The slats of a cabinet's roller door stand upright between a lower and an upper guide, which cross the front and follow the left wall. This part is one straight length of guide. The datum is the middle line of the slats.

- Slats: anodised aluminium, 6.4 mm thick, 306.4 mm long. The floor and the shelf above are 317.8 mm apart.
- One design serves all four places: front and side, below and above.
- One end meets a corner guide. From there to the nearest cabinet flange is 322.6 mm on the shorter run.
- In front, it squeezes a 2 mm foam tape on a face 9.6 mm from the datum below, and a 4 mm tape on a face 10.8 mm away above.
- Inward, the shelf ends 24 mm from the datum. A light box passes 17 mm above the floor.
- The door moves with 20 N at most; the leading slat presses sideways with up to 7 N.
- Buffer drips in and must run out.
- 1200 a year.

Twenty newtons must move the whole door, and the guide gets wet. Acetal slides easily on anodised aluminium and does not corrode. At 1200 a year the strips are routed from plate, without a mould.

The groove is 7 mm wide, which gives a 6.4 mm slat 0.6 mm of play. It is 7 mm deep in a strip 12 mm high, so 5 mm remains under the slats. Their end play is then 317.8 - 2 x 5 - 306.4 = 1.4 mm, and the upper ends stay 5.6 mm deep in their groove.

The groove lies off centre. The 4.6 mm outer rim squeezes the foam tapes to about 1.5 and 2.7 mm. The 11.4 mm inner land has room for two M4 screws, put in through the sheet.

The holes are symmetrical end to end, so the same strip fits all four places.

Both ends are open and widen by 1 mm a side, so slats do not catch at the joint. At 320 mm long, the strip stops at least 2.6 mm short of the flange and drips can escape.

The part in CadQuery (millimetres):

```python
"""Door track."""

import cadquery as cq

TRACK_W, TRACK_H, TRACK_RIM, GROOVE, GROOVE_D, FLARE = 23, 12, 4.6, 7, 7, 1
TRACK_L = 320
TRACK_LAND = 9.5
STRAIGHT_HOLES = [(TRACK_LAND, s * (TRACK_L / 2 - 20)) for s in (-1, 1)]


def groove(length):
    """Open and flared at both ends, so that drips run out and no slat catches at a joint."""
    top = cq.Workplane("XY", origin=(0, 0, TRACK_H))
    flares = (
        top.pushPoints([(0, s * (length + GROOVE) / 2) for s in (-1, 1)])
        .polygon(4, 2 * (GROOVE + FLARE))
        .extrude(-GROOVE_D)
    )
    return top.rect(GROOVE, length).extrude(-GROOVE_D).union(flares)


strip = (
    cq.Workplane("XY")
    .center((TRACK_W - GROOVE) / 2 - TRACK_RIM, 0)
    .rect(TRACK_W, TRACK_L)
    .extrude(TRACK_H)
    .cut(groove(TRACK_L))
    .faces(">Z")
    .edges()
    .chamfer(FLARE)
)

holes = cq.Workplane("XY").pushPoints(STRAIGHT_HOLES).circle(4 / 2).extrude(TRACK_H)

result = strip.cut(holes)
```
